In a desktop engraver, 3,000 a year, this part runs sideways on two 10 mm rods and carries the vertical slide. From the horizontal screw's axis, the rods lie 34 mm above and below, each with a 19 x 55 mm ball bushing; the screw's two brass nuts, one fixed and one sprung, have 22 mm flanges with 13 mm flats. The vertical screw stands 32 mm forward, between 8 mm rods 37 mm apart; its NEMA 17 motor (31 mm hole square) sits above on 16 mm spacers, and its coupling ends 27.5 mm below the motor's face. A spindle holder 35 mm tall needs at least 38 mm of stroke, a 45 mm spindle motor must lift out 74.5 mm forward, and the cutter there pushes up with 50 N. The rod supports are 306 mm apart, for at least 220 mm of travel; at one end the horizontal screw's 14 mm coupling stands 7.5 mm inside them. Two cable mounts are fixed on top with 2.9 mm tapping screws.

Two rod pairs at right angles and a motor on top suggest one C-shaped piece, so that no joints need aligning. The 50 N also tips the carriage, which presses fore and aft on the horizontal rods with 50 x 74.5 / 68 = 55 N each. I use glass-filled nylon for stiffness, moulded along those rods, with slides for the arms.

- **Height:** 100 mm, less arms of 12 and 10 mm and the 35 mm holder, gives 43 mm of stroke. The 12 mm arm also has room for the coupling, which ends 27.5 - 16 = 11.5 mm down, so this costs no stroke; below its 5 mm top plate the arm is open in front, and the coupling shows.
- **Width:** 60 mm takes the bushings and leaves 246 mm of travel.
- **Top arm:** it reaches 51.5 mm forward, 4 mm past the motor holes and 0.5 mm short of the spindle motor. The 42 mm stepper above it reaches 32 + 21 = 53 mm, 1 mm into the way of the spindle motor's 45 mm sleeve, so take out the cutter, which would strike the bed, and lower the holder before lifting that motor out. There are then 100 + 16 - 10 - 35 = 71 mm between holder and stepper: the 35 mm long sleeve comes free below the stepper, and the motor can move forward past it.
- **Seats:** draft would taper them by 1.2 mm, so they are bored to 18.9 mm against a shoulder. The 8 mm rods press into 7.94 mm holes from below; these run through, so the rods can be driven out.
- **Nuts:** one screws to a web, and two walls stop the sprung one turning.

CAD program (FreeCAD, mm):

```python
"""Carriage."""

import math

import FreeCAD as App
import Part
from FreeCAD import Vector

M3_CLEAR = 3.4
WALL = 3
EDGE_R = 0.8
BORE_STOCK = 0.2
PRESS, ROD_PRESS = 0.1, 0.06  # interference of the bored seats, and of the rods' seats from a 5/16 inch reamer
LEAD_IN, SHOULDER, SHOULDER_REACH = 0.6, 1, 1.5  # at the two ends of a bushing's seat
DRAFT = 1
DEEP_DRAFT = 0.6
SLOPE = math.tan(math.radians(DEEP_DRAFT))
ROD = 10
SLIDE_ROD = 8
LONG_BUSHING = (ROD, 19, 55)
GANTRY_SPAN = 68
SCREW = 8
NUT_FLANGE = 22
NUT_BODY = 10.2
NUT_HOLES = 16
NUT_SLOT, NUT_SLOT_LENGTH = 13.8, 29
NUT_WEB = 7
NUT_PAD = 3
PILOT = 2.3
CARRIAGE_WEB_Z = -10
WEB_FACES = (NUT_WEB / 2, NUT_PAD - NUT_WEB / 2)
MOTOR_HOLES = 31
CARRIAGE_WIDTH = 60
CARRIAGE_HEIGHT = 100
CARRIAGE_THICK = 25
TOP_ARM, TOP_REACH, TOP_PLATE, BOTTOM_ARM, BOTTOM_REACH = 12, 51.5, 5, 10, 41
SLIDE_OUT, SLIDE_SPAN, SLIDE_BOSS, COUPLING_HOLE = 32, 37, 6, 21
CARRIAGE_MOUNTS = [(x, CARRIAGE_WIDTH / 2 - 4.5) for x in (20, 45)]
SIDES = (-1, 1)

X, Y, Z = Vector(1, 0, 0), Vector(0, 1, 0), Vector(0, 0, 1)
XY = App.Rotation()
ZX = App.Rotation(Vector(1, 1, 1), 240)  # turns x to z, y to x and z to y


def rounded(width, height, radius):
    """The corner arcs of a rounded rectangle."""
    x, y = width / 2 - radius, height / 2 - radius
    return [(x, -y, radius), (x, y, radius), (-x, y, radius), (-x, -y, radius)]


def slotted(length, width):
    """The end arcs of a slot along y."""
    y = (length - width) / 2
    return [(0, y, width / 2), (0, -y, width / 2)]


def drafted(base, arcs, depth, angle):
    """A core that narrows from the base plane on, with an outline of tangent arcs and lines.

    The arcs are (x, y, radius), counterclockwise. A negative radius goes round a boss,
    and a line joins two corners, as it does the last arc and the first.
    """
    wires = []
    for offset in (0, depth):
        inset = abs(offset) * math.tan(math.radians(angle))
        joints = []
        for (x0, y0, r0), (x1, y1, r1) in zip(arcs, arcs[1:] + arcs[:1]):
            span = math.hypot(x1 - x0, y1 - y0)
            u, v = (x1 - x0) / span, (y1 - y0) / span
            r = abs(r0 - inset)
            if r0 * r1 < 0:
                joints.append([Vector(x0 + u * r, y0 + v * r, offset)])
            else:
                joints.append([Vector(x0 + v * r, y0 - u * r, offset),
                               Vector(x1 + v * r, y1 - u * r, offset)])
        edges = []
        for (x, y, radius), before, after in zip(arcs, joints[-1:] + joints[:-1], joints):
            start, end = before[-1], after[0]
            first = math.atan2(start.y - y, start.x - x)
            sweep = (math.atan2(end.y - y, end.x - x) - first) % (2 * math.pi)
            if radius < 0:
                sweep -= 2 * math.pi
            r, middle = abs(radius - inset), first + sweep / 2
            through = Vector(x + r * math.cos(middle), y + r * math.sin(middle), offset)
            edges.append(Part.Arc(start, through, end).toShape())
            if len(after) == 2:
                edges.append(Part.LineSegment(*after).toShape())
        wires.append(Part.Wire(edges))
    core = Part.makeLoft(wires, True, True)
    core.Placement = base
    return core


def revolved(points):
    """A full turn about z of a closed (x, z) profile."""
    outline = [Vector(x, 0, z) for x, z in points + points[:1]]
    return Part.Face(Part.makePolygon(outline)).revolve(Vector(), Z, 360)


def body():
    """Drafted both ways from a parting line at z = 0, and rounded at both faces."""
    w, h, t = CARRIAGE_WIDTH / 2, CARRIAGE_HEIGHT / 2, CARRIAGE_THICK / 2
    sections = []
    for z in (-w, 0, w):
        inset = abs(z) * SLOPE
        points = [
            (-t + inset, -h + inset),
            (BOTTOM_REACH - inset, -h + inset),
            (BOTTOM_REACH - inset, -h + BOTTOM_ARM - inset),
            (t - inset, -h + BOTTOM_ARM - inset),
            (t - inset, h - TOP_ARM + inset),
            (TOP_REACH - inset, h - TOP_ARM + inset),
            (TOP_REACH - inset, h - inset),
            (-t + inset, h - inset),
        ]
        sections.append(Part.makePolygon([Vector(x, y, z) for x, y in points + points[:1]]))
    solid = Part.makeLoft(sections, True, True)
    rims = [edge for edge in solid.Edges if abs(abs(edge.CenterOfMass.z) - w) < 0.001]
    return solid.makeFillet(EDGE_R, rims)


def bushing_seat(seat, length):
    """A bushing's bored seat in a body of that length: a lead-in at the top, and a shoulder at the bottom."""
    top, floor, hole = length / 2, SHOULDER - length / 2, seat / 2 - SHOULDER_REACH
    bore, mouth = (seat - PRESS) / 2, seat / 2 - BORE_STOCK + LEAD_IN
    return revolved([(0, top), (0, -top), (hole, -top), (hole, floor), (bore, floor),
                     (bore, top - (mouth - bore)), (mouth, top)])


def nut_pad():
    """The rib under a web, on which a lead nut's flange is screwed."""
    return Part.makeBox(
        5.8, NUT_FLANGE, NUT_PAD + 1, Vector(-5.8 / 2, -NUT_FLANGE / 2, CARRIAGE_WEB_Z - NUT_WEB / 2)
    )


def nut_holes():
    r, end = NUT_BODY / 2 + 0.15, NUT_WEB / 2
    bore = revolved([(0, -end), (r, -end), (r - SLOPE * end, 0), (r, end), (0, end)])
    pilots = [
        Part.makeCylinder(PILOT / 2, NUT_WEB, Vector(0, side * NUT_HOLES / 2, CARRIAGE_WEB_Z - end))
        for side in SIDES
    ]
    return [bore.translated(Vector(0, 0, CARRIAGE_WEB_Z))] + pilots


def tray():
    """The pocket under the bottom arm, round the bosses of the screw and the slide rods."""
    r, boss = 0.8, SLIDE_BOSS + 0.8
    side = CARRIAGE_WIDTH / 2 - WALL - r
    low, high = CARRIAGE_THICK / 2 + r, BOTTOM_REACH - WALL - r
    reach = math.sqrt((boss + r) ** 2 - (high - SLIDE_OUT) ** 2)
    arcs = [(side, low, r), (side, high, r)]
    for x in (SLIDE_SPAN / 2, 0, -SLIDE_SPAN / 2):
        arcs += [(x + reach, high, r), (x, SLIDE_OUT, -boss), (x - reach, high, r)]
    arcs += [(-side, high, r), (-side, low, r)]
    face = App.Placement(Vector(0, -CARRIAGE_HEIGHT / 2, 0), ZX)
    return drafted(face, arcs, BOTTOM_ARM - WALL, DRAFT)


def arm_cores(side):
    """The holes and the pocket that reach into the carriage from the top (1) or the bottom (-1)."""
    h, t = CARRIAGE_HEIGHT / 2, CARRIAGE_THICK / 2 - WALL
    bushing_wall = Part.makeCylinder(
        CARRIAGE_THICK / 2, CARRIAGE_WIDTH, Vector(0, side * GANTRY_SPAN / 2, -CARRIAGE_WIDTH / 2)
    )
    pocket = drafted(
        App.Placement(Vector(0, side * h, 0), ZX),
        rounded(CARRIAGE_WIDTH - 2 * WALL, 2 * t, 2),
        -side * TOP_ARM,
        DRAFT,
    ).cut(bushing_wall)
    r, depth = COUPLING_HOLE / 2 if side > 0 else SCREW / 2 + 0.7, TOP_ARM + 0.5
    bore = Part.makeCone(r, r - depth * SLOPE, depth, Vector(SLIDE_OUT, side * h, 0), Y * -side)
    if side < 0:
        return [pocket, bore, tray()]

    motor_holes = [
        Part.makeCylinder(
            M3_CLEAR / 2, TOP_PLATE + 1, Vector(SLIDE_OUT + i * MOTOR_HOLES / 2, h, j * MOTOR_HOLES / 2), -Y
        )
        for i in SIDES
        for j in SIDES
    ]
    mounts = [
        Part.makeCylinder(PILOT / 2, TOP_PLATE + 1, Vector(x, h, -y), -Y)
        for x, y in CARRIAGE_MOUNTS
    ]
    slots = [
        drafted(
            App.Placement(Vector(SLIDE_OUT, h, i * (CARRIAGE_WIDTH - 2 * WALL - 2) / 2), ZX),
            slotted(SLIDE_ROD, 2.4),
            WALL - TOP_ARM,
            DRAFT,
        )
        for i in SIDES
    ]
    return [pocket, bore] + motor_holes + mounts + slots


def far_cores():
    # They hollow the carriage's back and top arm from the far side
    w, h, t = CARRIAGE_WIDTH / 2, CARRIAGE_HEIGHT / 2, CARRIAGE_THICK / 2
    depth, r = CARRIAGE_WIDTH - WALL, 1
    bushing_y, bushing_r = GANTRY_SPAN / 2, t - 0.5
    nut_r = t - WALL + 0.1
    nut_y = (NUT_SLOT_LENGTH + 3) / 2 - nut_r
    x = t - WALL - r
    low = nut_y + math.sqrt((nut_r + r) ** 2 - x**2)
    high = bushing_y - math.sqrt((bushing_r + r) ** 2 - x**2)
    back = drafted(
        App.Placement(Vector(0, 0, -w), XY),
        [(x, high, r), (0, bushing_y, -bushing_r), (-x, high, r),
         (-x, low, r), (0, nut_y, -nut_r), (x, low, r)],
        depth,
        DEEP_DRAFT,
    )
    hollows = [back, back.rotated(Vector(), Z, 180)]
    for start, end in ((t, SLIDE_OUT - SLIDE_BOSS), (SLIDE_OUT + SLIDE_BOSS, TOP_REACH + WALL)):
        middle = Vector((start + end) / 2, h - TOP_PLATE - (TOP_ARM - 2) / 2, -w)
        hollows.append(
            drafted(App.Placement(middle, XY), rounded(end - start, TOP_ARM - 2, r), depth, DEEP_DRAFT)
        )
    return hollows


def carriage_moulding():
    """The gantry screw runs along z, the arms reach toward +x, and y is up."""
    w, t = CARRIAGE_WIDTH / 2, CARRIAGE_THICK / 2
    slot = drafted(  # keys the flats of the sprung lead nut
        App.Placement(Vector(0, 0, w), XY),
        slotted(NUT_SLOT_LENGTH, NUT_SLOT),
        CARRIAGE_WEB_Z + WEB_FACES[0] - w,
        DEEP_DRAFT,
    )
    nut_room = drafted(  # takes the fixed nut and, at one end of the travel, the horizontal screw's coupling
        App.Placement(Vector(0, 0, -w), XY),
        rounded(2 * (t - WALL), NUT_SLOT_LENGTH + 10, 1),
        CARRIAGE_WEB_Z + WEB_FACES[1] + w,
        DEEP_DRAFT,
    )
    seat = bushing_seat(LONG_BUSHING[1], CARRIAGE_WIDTH)
    seats = [seat.translated(Vector(0, side * GANTRY_SPAN / 2, 0)) for side in SIDES]

    carriage = body()
    for core in seats + [slot] + far_cores() + [nut_room]:
        carriage = carriage.cut(core)
    carriage = carriage.fuse(nut_pad())
    for core in nut_holes():
        carriage = carriage.cut(core)
    for side in SIDES:
        for core in arm_cores(side):
            carriage = carriage.cut(core)
    return carriage


# The slide rods are pressed in from below, and can be driven out again
result = carriage_moulding()
for side in SIDES:
    mouth = Vector(SLIDE_OUT, -CARRIAGE_HEIGHT / 2, side * SLIDE_SPAN / 2)
    countersink = SLIDE_ROD / 2 + LEAD_IN
    result = result.cut(Part.makeCylinder((SLIDE_ROD - ROD_PRESS) / 2, CARRIAGE_HEIGHT + 1, mouth, Y))
    result = result.cut(Part.makeCone(countersink, 0, countersink, mouth, Y))
result = result.removeSplitter()
Part.show(result)
```
